An airless rover wheel has a ring at each side, which ties the spokes to the tread. Design that ring, and keep it light; 24 a year.

Measure from the wheel's axis and the middle plane of its tread. Eight spokes aim at points on a circle of radius 187 mm, 92 mm from the middle plane, at 7 ± 36 degrees and every 90 degrees on. They come from radius 60, 31 mm beyond the middle plane, 28 degrees nearer the middle of their pair. Each ends in a nipple with a 6 mm shank and an 8.5 mm head, which must seat on the ring's far side. Each pulls with up to 900 N.

The tread's side is a titanium sheet whose face lies 84 mm from the middle plane, down to radius 185. Twenty titanium ribs, 18 degrees apart, also hold the ring; each spoke's point lies midway between two of them, within a degree. Nothing may stand beyond 105 mm.

The ribs and the tread's side are titanium, so a titanium ring can be welded to both. Grade 2 tube also rolls well.

The spokes aim 92 mm out and the tread's face lies at 84, so a 16 mm tube centred on the spokes' circle just touches that face and ends at 100. With a 1 mm wall the ring weighs about 0.25 kg; solid bar would weigh over 1 kg.

The tube bends between ribs 59 mm apart. With a nipple midway, 900 N × 59/8 is 6.6 N m. The nipple's holes take the most strained strips of both walls and leave a section modulus of 79 mm³. That gives 84 MPa against a yield of 275.

The eight 6.2 mm holes run right through along the spokes' own lines, so the shank is guided by both walls and the head seats outside. The ends meet in a butt weld.

The model, in CadQuery:

```python
"""Side hoop."""

import math
import cadquery as cq

HOOP_R, HOOP_Z, HOOP_TUBE, HOOP_WALL, HOOP_ARC = 187, 92, 16, 1, 359.95
SPOKE_PAIRS = 4
SPOKE_R = 60
SPOKE_Z = 31
SPOKE_AT_HUB, SPOKE_AT_HOOP, SPOKE_FIRST, SPOKE_STAGGER = 8, 36, 7, 36  # degrees; each nipple lies midway between two ribs
NIPPLE_HOLE = 6.2


def polar(r, degrees):
    return r * math.cos(math.radians(degrees)), r * math.sin(math.radians(degrees))


def facing(point, way):
    return cq.Plane(origin=point, normal=way)


def drill(body, places, d, depth):
    """Holes that run down from each place."""
    for place in places:
        body = body.cut(cq.Workplane(place).circle(d / 2).extrude(-depth))
    return body


def spoke_lines(side):
    """Hub end and hoop end of the spokes of one hoop; in each pair one leads and one trails.

    They cross over to the hub's far flange, which gives each a lever of 60 mm against tilting and 29 against torque.
    They are set to 500 N, and stay taut at the peak torque as in a skid turn.
    """
    lines = []
    for k in range(SPOKE_PAIRS):
        middle = SPOKE_FIRST + 360 * k / SPOKE_PAIRS + (SPOKE_STAGGER if side < 0 else 0)
        for way in (-1, 1):
            lines.append((cq.Vector(*polar(SPOKE_R, middle + way * SPOKE_AT_HUB), -side * SPOKE_Z), cq.Vector(*polar(HOOP_R, middle + way * SPOKE_AT_HOOP), side * HOOP_Z)))
    return lines


NIPPLE_HOLES = [facing(hoop + (hoop - hub).normalized() * HOOP_TUBE, hoop - hub) for hub, hoop in spoke_lines(1)]

rolled = (
    cq.Workplane("XZ")
    .pushPoints([(HOOP_R, HOOP_Z)])
    .circle(HOOP_TUBE / 2)
    .circle(HOOP_TUBE / 2 - HOOP_WALL)
    .revolve(HOOP_ARC, (0, 0, 0), (0, 1, 0))
)

result = drill(rolled, NIPPLE_HOLES, NIPPLE_HOLE, 2 * HOOP_TUBE)
```
